Please close the front end of a steel box tube and make it carry a steering handle. The tube is 120 mm wide and 140 mm high outside, with 5 mm walls and 10 mm corners. The centre of its end is the datum.

Two steel lugs, each 8 mm thick and 50 mm high, stand on the front at the datum's height, 68.6 mm apart inside. They hold the handle's pivot. A steel rest, 60 mm wide and 16 mm high, sits centrally with its middle 57 mm up. An M12 x 1 barrel switch with one lock nut looks forward at the handle, 18 mm to the right (seen from the front) and 36 mm up.

When someone leans on the upright handle, the rest is pushed in with 2,200 N and the lugs are pulled out with 2,050 N between them. Indoor use; 250 a year.

A flat piece does it: S235, 8 mm thick, laser cut to the tube's own outline of 120 x 140 mm with 10 mm corners. It lies on the end of the tube and is welded to it, and lugs and rest are welded to its face.

Lugs and rest both bend the plate, the rest a little harder. Each lug pulls with 1,025 N about 19 mm from the middle of the tube's side wall, which makes 20 N m. Spread over some 88 mm of plate height, the section modulus is 88 x 8² / 6 = 939 mm³ and the stress about 21 MPa. The rest pushes with 2,200 N about 10.5 mm from the middle of the tube's top wall, which makes 23 N m. Spread over some 81 mm of plate width, the section modulus is 81 x 8² / 6 = 864 mm³ and the stress about 27 MPa. S235 yields at 235 MPa, so 8 mm is ample for both.

The switch needs no bracket. Its hole is tapped M12 x 1 through the 8 mm, so it screws in to the right distance and the nut locks it. The nut's corners pass 2.6 mm under the rest, so the rest is welded along its top and ends only, never underneath. The plate is powder coated after welding.

CAD program (FreeCAD, mm):

```python
"""Nose plate, lying flat: the origin is the datum, y points up and z forward. HEAD_Z and TILLER_SWITCH_Z are heights above the floor."""

import FreeCAD as App
import Part
from FreeCAD import Vector

SENSOR_D = 12
HEAD_W = 120
HEAD_H = 140
HEAD_R = 10
HEAD_Z = 70
NOSE_T = 8
TILLER_SWITCH_X = 18
TILLER_SWITCH_Z = 176


def through(shape, spots, d):
    """Cuts holes through a flat piece that lies on z = 0."""
    return shape.cut([Part.makeCylinder(d / 2, 120, Vector(x, y, -1)) for x, y in spots])


plate = Part.makeBox(HEAD_W, HEAD_H, NOSE_T, Vector(-HEAD_W / 2, -HEAD_H / 2, 0))
corners = [e for e in plate.Edges if e.BoundBox.ZLength > NOSE_T / 2]
plate = plate.makeFillet(HEAD_R, corners)
plate = through(plate, [(TILLER_SWITCH_X, TILLER_SWITCH_Z - HEAD_Z - HEAD_H / 2)], SENSOR_D)

result = plate
Part.show(result)
```
